The electronics bay in a foam wing needs a firm rim, because its lid is opened often and foam would crumble. Datum: middle of the part's foot; y aft, z up, in mm.

- Foam pocket: 96.4 × 92.4, corner radius 5.7, with a ledge 1.2 wide at z 0; the bay continues below.
- Lid: underside at z 17 in the middle, falling 7.5° towards the rear.
- The lid has four magnets, 5 × 2, at (±42.2, ±40.4) in its own plane, their faces 2 below its underside. Matching magnets belong here.
- Four conical bosses, 9 across at the root, surround the lid's magnets.
- Servo leads enter both sides through 9 mm tunnels at y −15.5, z 0.5.
- Electronics and leads need the space within 38 of the centreline, and along the side walls between the corners.
- Suction on the lid: 5 N at 30 m/s.
- Full sun; 150 a year.

The foam holds the lower part of the walls all round, so they need only be 1 mm thick. The frame is 96 × 92 mm outside, which leaves 0.2 mm a side for glue. It is printed in ABS, standing on its foot; the sloping rim then needs no support.

Each corner has an 8 mm post that grows out of the walls and stays clear of the electronics. Its top lies 2 mm below the rim and parallel to the lid, with a pocket 5.2 mm wide and 2 mm deep, so the magnets meet face to face. A 3.5 mm bore below leaves a step for the magnet to sit on.

The rim's inner edge is chamfered 0.5 mm wide and 1 mm high, to guide the lid's bosses in. The lead openings are pointed arches with 45° sides, which print without support and straddle the 9 mm tunnels.

CAD program (FreeCAD, mm):

```python
"""Hatch frame."""

import math
import FreeCAD as App
import Part
from FreeCAD import Vector

BAY_Y = 179
FRAME_W, FRAME_L, FRAME_R, FRAME_WALL = 96, 92, 5.5, 1
POST_D, POST_BORE = 8, 3.5  # under the magnets
LEDGE_Z = 14
GLUE_GAP, LEAD_IN = 0.2, 0.3
HATCH_Z = 31
HATCH_TILT = 7.5
MAGNET_D, MAGNET_T, MAGNET_X, MAGNET_Y = 5, 2, 42.2, 40.4  # one pair in each corner, so that the hatch holds either way round
RIM_LEAD_W = 0.5
RIM_LEAD_H = 1
TUNNEL_D = 9
TUNNEL_Y = 163.5
TUNNEL_Z = 14.5
SIDES = (1, -1)  # left, right


def rounded_block(width, length, radius):
    """A block on the ground, 30 high, with round upright edges."""
    block = Part.makeBox(width, length, 30, Vector(-width / 2, -length / 2, 0))
    return block.makeFillet(radius, [e for e in block.Edges if e.BoundBox.ZLength > 1])


MAGNET_SPOTS = [(side * MAGNET_X, end * MAGNET_Y) for end in SIDES for side in SIDES]

# Lines the bay and carries the hatch. Origin in the middle of its foot
rim = App.Placement(Vector(0, 0, HATCH_Z - LEDGE_Z), App.Rotation(Vector(1, 0, 0), -HATCH_TILT))
seat = rim * App.Placement(Vector(0, 0, -MAGNET_T), App.Rotation())
above = Part.makeBox(2 * FRAME_W, 2 * FRAME_L, 30, Vector(-FRAME_W, -FRAME_L, 0))

r = POST_D / 2
arc = Part.Arc(Vector(0, r, 0), Vector(-r, 0, 0), Vector(0, -r, 0)).toShape()
sides = Part.makePolygon([Vector(0, -r, 0), Vector(POST_D, -r, 0), Vector(POST_D, r, 0), Vector(0, r, 0)])
post = Part.Face(Part.Wire([arc] + sides.Edges)).extrude(Vector(0, 0, 30))
post = post.cut(Part.makeCylinder(POST_BORE / 2, 30))

core = rounded_block(FRAME_W - FRAME_WALL, FRAME_L - FRAME_WALL, FRAME_R - FRAME_WALL / 2)
core = core.cut(above.transformed(seat.toMatrix()))
posts = []
for spot in MAGNET_SPOTS:
    x, y, _ = seat.multVec(Vector(*spot, 0))
    turn = App.Rotation(Vector(0, 0, 1), math.degrees(math.atan2(y, x)))
    posts.append(post.transformed(App.Placement(Vector(x, y, 0), turn).toMatrix()).common(core))

wall = rounded_block(FRAME_W, FRAME_L, FRAME_R)
wall = wall.cut(rounded_block(FRAME_W - 2 * FRAME_WALL, FRAME_L - 2 * FRAME_WALL, FRAME_R - FRAME_WALL))
wall = wall.cut(above.transformed(rim.toMatrix()))
top = max(wall.Faces, key=lambda f: f.CenterOfMass.z)
# makeChamfer lays its first size on the edge's first face, so the top leads the shell
wall = Part.Solid(Part.Shell([top] + [f for f in wall.Faces if not f.isSame(top)]))
inner = min(top.Wires, key=lambda w: w.BoundBox.XLength)
wall = wall.makeChamfer(RIM_LEAD_W, RIM_LEAD_H, inner.Edges)

frame = wall.fuse(posts).removeSplitter()

pocket_r = (MAGNET_D + GLUE_GAP) / 2
for x, y in MAGNET_SPOTS:
    pocket = Part.makeCylinder(pocket_r, MAGNET_T, Vector(x, y, -MAGNET_T))
    lead_in = Part.makeCone(pocket_r, pocket_r + LEAD_IN, LEAD_IN, Vector(x, y, -LEAD_IN))
    frame = frame.cut(pocket.transformed(seat.toMatrix()))
    frame = frame.cut(lead_in.transformed(seat.toMatrix()))

# Pointed arches over the servo tunnels
y, z = TUNNEL_Y - BAY_Y, TUNNEL_Z - LEDGE_Z
reach = TUNNEL_D / math.sqrt(2)
diamond = Part.makePolygon([
    Vector(-FRAME_W, y + reach, z),
    Vector(-FRAME_W, y, z + reach),
    Vector(-FRAME_W, y - reach, z),
    Vector(-FRAME_W, y, z - reach),
    Vector(-FRAME_W, y + reach, z),
])
frame = frame.cut(Part.Face(diamond).extrude(Vector(2 * FRAME_W, 0, 0)))

result = frame.removeSplitter()
Part.show(result)
```
